Operators set a balancer's pull by turning this by hand, anticlockwise for more. The torque is up to 825 N mm, and the force at the rim should stay below 30 N. Heights count from the case's front face. It drives a 7.8 mm arbor with two flats 6 mm apart that ends 11.8 mm up and takes an M4 screw with a 9.4 mm head. It also carries a locking coil of 1.6 mm wire with a 30.5 mm free bore, which must be opened by 1.5 mm and sits from 1.4 to 13.5 mm up. One end of that coil passes out underneath, up to 2.1 mm above the face, and rises again 32.7 mm from the axis. The other end lies in a pocket that stands 2.5 mm above the face, from 18 to 39 mm from the axis. The lock puts up to 0.93 N m through the part. Height is limited to 20 mm. Hands and air may be oily. Plan for 50,000 a year.

Force and room fix the diameter between them. At 31.5 mm radius the rim needs 825 / 31.5 = 26 N, and it clears the wire outside by 1.2 mm. Ten flutes 2.1 mm deep give oily fingers a hold.

I mould it in PA6 as a hollow cap with 2 mm walls and 1° of draft. Its rim stops 3.3 mm above the face, so it clears the wire beneath by 1.2 mm and the pocket by 0.8 mm.

Inside stands a plain hub of 32 mm, the coil's free bore plus 1.5 mm. Its end has a 1 mm lead-in, which starts at 30.8 mm, still 0.3 mm over the free bore. So the coil must be held open by its outer end while the knob goes on. Six ribs tie the hub to the centre boss and carry the lock's torque to the arbor.

The socket is 6.3 mm across its flats at the mouth and narrows with the draft to 6.0 mm at the floor, so it slides on easily and ends up snug. The screw's head sits in an 11 mm recess on a 2 mm floor. A raised arrow and plus sign show which way gives more pull.

The model, in CadQuery:

```python
"""Knob."""

from math import cos, radians, sin, tan
import cadquery as cq

DRAFT, FINE_DRAFT, PLAY = 1, 0.7, 0.2
M4_HOLE = 4.5
JOURNAL_HOLE = 8
FLATS = 6
JOURNAL_D = JOURNAL_HOLE - PLAY
RIB = 1.5
KNOB_R, KNOB_RIM, KNOB_TOP, KNOB_WALL, KNOB_EDGE, KNOB_TURN = 31.5, 3.3, 16, 2, 1, -4
FLUTES, FLUTE_R, FLUTE_DEPTH = 10, 9, 2.1
DISC_R, RING_R, STEP, MARK_R = 25, 11.8, 0.3, 19
RECESS_R, RECESS_MOUTH, SEAT = 5.5, 7, 13.8
HUB_R, HUB_WALL, HUB_LEAD, HUB_RIBS, HUB_GAP, SOCKET_PLAY = 16, 1.6, 1, 6, 0.4, 0.3


def polar(radius, angle):
    return radius * cos(radians(angle)), radius * sin(radians(angle))


def rise(length, angle):
    return length * tan(radians(angle))


def turned(points):
    """A body of revolution about z from its corners: (radius, height)."""
    return cq.Workplane("XZ").polyline(points).close().revolve(360, (0, 0, 0), (0, 1, 0))


def cone(radius, top_radius, height, x=0):
    """A cone standing on the rim's level."""
    return cq.Workplane(obj=cq.Solid.makeCone(radius, top_radius, height, cq.Vector(x, 0, KNOB_RIM), cq.Vector(0, 0, 1)))


def fluted(inset, top):
    """The knob's drafted, fluted body, from its rim up to top."""
    high = top - KNOB_RIM
    body = cone(KNOB_R - inset, KNOB_R - inset - rise(high, DRAFT), high).rotate((0, 0, 0), (0, 0, 1), 180 / FLUTES)
    flute = cone(FLUTE_R + inset, FLUTE_R + inset + rise(high, DRAFT), high, KNOB_R - FLUTE_DEPTH + FLUTE_R)
    for i in range(FLUTES):
        body = body.cut(flute.rotate((0, 0, 0), (0, 0, 1), (i + 0.5) * 360 / FLUTES))
    body = body.edges().filter(lambda e: e.BoundingBox().zlen > high / 2).fillet(KNOB_WALL + 1 - inset)
    return body.faces(">Z").edges().fillet(0.6 if inset else KNOB_EDGE)


panel, floor = KNOB_TOP - STEP, SEAT - KNOB_WALL
under, lean = panel - KNOB_WALL, rise(SEAT, DRAFT)
boss, ring = JOURNAL_HOLE / 2 + KNOB_WALL, HUB_R - HUB_WALL

part = fluted(0, KNOB_TOP).cut(fluted(KNOB_WALL, under))
hub = [(HUB_R + rise(z - KNOB_RIM, FINE_DRAFT), z) for z in (HUB_GAP + HUB_LEAD, under)]
part = part.union(turned([(ring + rise(under, FINE_DRAFT), HUB_GAP), (HUB_R - rise(HUB_LEAD, 30), HUB_GAP), *hub, (ring, under)]))  # hub, with a lead-in for the coil
part = part.union(turned([(0, HUB_GAP), (boss, HUB_GAP), (boss + lean, floor), (RECESS_R + KNOB_WALL, under), (0, under)]))
ribs = (
    cq.Workplane("XY", origin=(0, 0, under))
    .polarArray((boss + HUB_R - HUB_WALL / 2) / 2 - 0.25, 0, 360, HUB_RIBS)
    .rect(HUB_R - HUB_WALL / 2 - boss + 0.5, RIB)
    .extrude(HUB_GAP - under, taper=FINE_DRAFT)
)
part = part.union(ribs)

# socket for the arbor's flats
flats = (
    cq.Sketch()
    .circle((JOURNAL_D + SOCKET_PLAY) / 2)
    .rect(FLATS + SOCKET_PLAY, 2 * JOURNAL_D, angle=-KNOB_TURN, mode="i")
)
socket = cq.Workplane("XY", origin=(0, 0, HUB_GAP)).placeSketch(flats).extrude(floor - HUB_GAP, taper=FINE_DRAFT)
part = part.cut(socket)
part = part.cut(cq.Workplane("XY").circle(M4_HOLE / 2).extrude(KNOB_TOP))
part = part.cut(turned([(0, SEAT), (RECESS_R, SEAT), (RECESS_R, KNOB_TOP - 1), (RECESS_MOUTH, KNOB_TOP), (0, KNOB_TOP)]))
part = part.cut(turned([(RING_R, KNOB_TOP), (RING_R + STEP, panel), (DISC_R - STEP, panel), (DISC_R, KNOB_TOP)]))

# the way to turn for more pull
arrow = (
    cq.Workplane("XY", origin=(0, 0, panel))
    .moveTo(*polar(MARK_R - 1, -76))
    .threePointArc(polar(MARK_R - 1, -50), polar(MARK_R - 1, -20))
    .lineTo(*polar(MARK_R + 2.5, -40))
    .lineTo(*polar(MARK_R + 1, -39))
    .threePointArc(polar(MARK_R + 1, -58), polar(MARK_R + 1, -76))
    .close()
    .extrude(STEP)
)
plus = (
    cq.Workplane("XY", origin=(0, -MARK_R, panel))
    .placeSketch(cq.Sketch().rect(4, 0.8).rect(0.8, 4).clean())
    .extrude(STEP)
)
part = part.union(arrow).union(plus)

result = part
```
